On the underside of a positioner's clamp plate stand two fixed jaws, each on a foot that must let it be moved in 25 mm steps to suit the work. Seen from the jaw's front face, which carries a 10 mm pad, as x = 0, with the work on the negative side, the plate's M8 threads lie at x = -28, y = ±16 and at x = 21, y = 0, and repeat every 25 mm; in the outermost place the plate ends at x = 28. The jaw is an upright steel plate 62 wide and 10 thick, backed by two 6 mm ribs at y = ±28 that run to x = 34. The work pushes each jaw away with 495 N, 90 mm below the clamp plate. Twenty feet are needed a year.

The push tries to roll the jaw about the clamp plate's rear edge, 56 mm behind the front threads. The moment is 495 N x 90 mm = 45 N m, so the front screws pull with 800 N together. That is why the pair belongs on the work side and the single screw behind.

The foot is a flat plate, 76 x 62 x 10 mm, laser-cut from S235 so that jaw and ribs can be welded to it. It reaches 42 mm ahead of the jaw's front face to cover the front pair, and 34 mm behind it to the ends of the ribs. At the face it bends with 800 N x 28 mm = 22 N m, or 22 MPa.

The rear screw sits on the middle line, between the ribs, where its washer has room. Three plain 9 mm holes let the jaw be unscrewed and set one step along.

The model, in OpenSCAD:

```openscad
// Fixed jaw foot.

$fn = 96;

CLEAR_8 = 9;  // clearance hole for M8
FIXED_JAW_W = 62;
FIXED_JAW_T = 10;
FIXED_FOOT = [-42, 34];  // from the jaw's face
FIXED_JAW_SCREWS = [[-28, -16], [-28, 16], [21, 0]];
eps = 0.01;

module holes(places, d, depth) {
    for (p = places)
        translate([p[0], p[1], -eps])
            cylinder(d = d, h = depth + 2 * eps);
}

module foot() {
    difference() {
        translate([FIXED_FOOT[0], -FIXED_JAW_W / 2, 0])
            cube([FIXED_FOOT[1] - FIXED_FOOT[0], FIXED_JAW_W, FIXED_JAW_T]);
        holes(FIXED_JAW_SCREWS, CLEAR_8, FIXED_JAW_T);
    }
}

foot();
```
